- Holds a cable clamp inside a robot arm, where the harness climbs steeply from one joint to the next.
- Datum: the midpoint between two M3 threads at (0, ±4), on a milled pad. The pad is 20 wide and runs from x = -10 to 25, with round ends.
- The harness's middle passes x = 23.4, z = 21, and climbs at 60° to the pad, toward -x.
- The clamp is bought. It is held by one M3 screw; its loop's centre is 10 above its seat and 6.5 to one side of that screw, along the harness.
- The fitter works from straight above with a long driver.
- It must stand a 50 N tug along the harness.
- 1200 a year; dry, some oil mist.

The clamp's seat must lie parallel to the harness, 10 behind its middle. That puts a sloping face above the pad, and one folded strip gives it: a flat foot, then a tongue bent back until it stands 60° to the foot.

I cut it by laser from 2 mm mild steel, 16 wide to stay on the pad, fold it at an inner radius of 2, tap it and zinc-plate it.

The tug acts 28 from the edge of the foot's screw heads. That is 1.4 N m on a 16 x 2 section, or about 131 MPa, below the steel's 235.

The tongue leans back over the foot but ends 7 short of the screws' line. The driver therefore comes straight down past it. The clamp's M3 thread is cut in the tongue itself, four pitches deep, so no loose nut can fall into the arm.

The part in OpenSCAD (millimetres):

```openscad
// Harness bracket. Carries a cable clamp inside a robot arm: a foot on z = 0, and a tongue that is folded back along the harness's climb.

$fn = 96;

CLIP_SCREW = 3;
CLIP_CLEAR = 3.4;
BRACKET_T = 2;
BRACKET_W = 16;
BRACKET_BEND = 2;
// FOOT and RISE run from the fold to the screws, END from the screws to the strip's ends
BRACKET_FOOT = 17;
BRACKET_RISE = 18;
BRACKET_END = 5;
BRACKET_SCREWS = [[0, -4], [0, 4]];
NECK_ANGLE = 60;
eps = 0.01;

// Points around the fold's axis, in the XZ profile
function arc(r, from, to, steps = 32) = [
    for (i = [0:steps])
        let (a = from + (to - from) * i / steps)
            [BRACKET_FOOT + r * cos(a), BRACKET_T + BRACKET_BEND + r * sin(a)]
];

// End of the tongue, at distance r from the fold's axis
function tongue_end(r) =
    let (a = 90 - NECK_ANGLE, l = BRACKET_RISE + BRACKET_END)
        [BRACKET_FOOT + r * cos(a) - l * sin(a),
         BRACKET_T + BRACKET_BEND + r * sin(a) + l * cos(a)];

// Holes that go through the strip from a face at z = 0
module drilled(spots, d, deep) {
    for (p = spots)
        translate([p[0], p[1], -deep - eps])
            cylinder(d = d, h = deep + 2 * eps);
}

// Outer face of the tongue, with its origin at the screw
module bracket_face() {
    translate([BRACKET_FOOT, 0, BRACKET_T + BRACKET_BEND])
        rotate([0, NECK_ANGLE, 0])
            translate([-BRACKET_RISE, 0, BRACKET_T + BRACKET_BEND])
                children();
}

module strip() {
    inner = BRACKET_BEND;
    outer = BRACKET_BEND + BRACKET_T;
    rotate([90, 0, 0])
        linear_extrude(height = BRACKET_W, center = true)
            polygon(concat(
                [[-BRACKET_END, 0]],
                arc(outer, -90, 90 - NECK_ANGLE),
                [tongue_end(outer), tongue_end(inner)],
                arc(inner, 90 - NECK_ANGLE, -90),
                [[-BRACKET_END, BRACKET_T]]
            ));
}

module bracket() {
    difference() {
        strip();
        translate([0, 0, BRACKET_T])
            drilled(BRACKET_SCREWS, CLIP_CLEAR, BRACKET_T);
        bracket_face()
            drilled([[0, 0]], CLIP_SCREW, BRACKET_T);
    }
}

bracket();
```
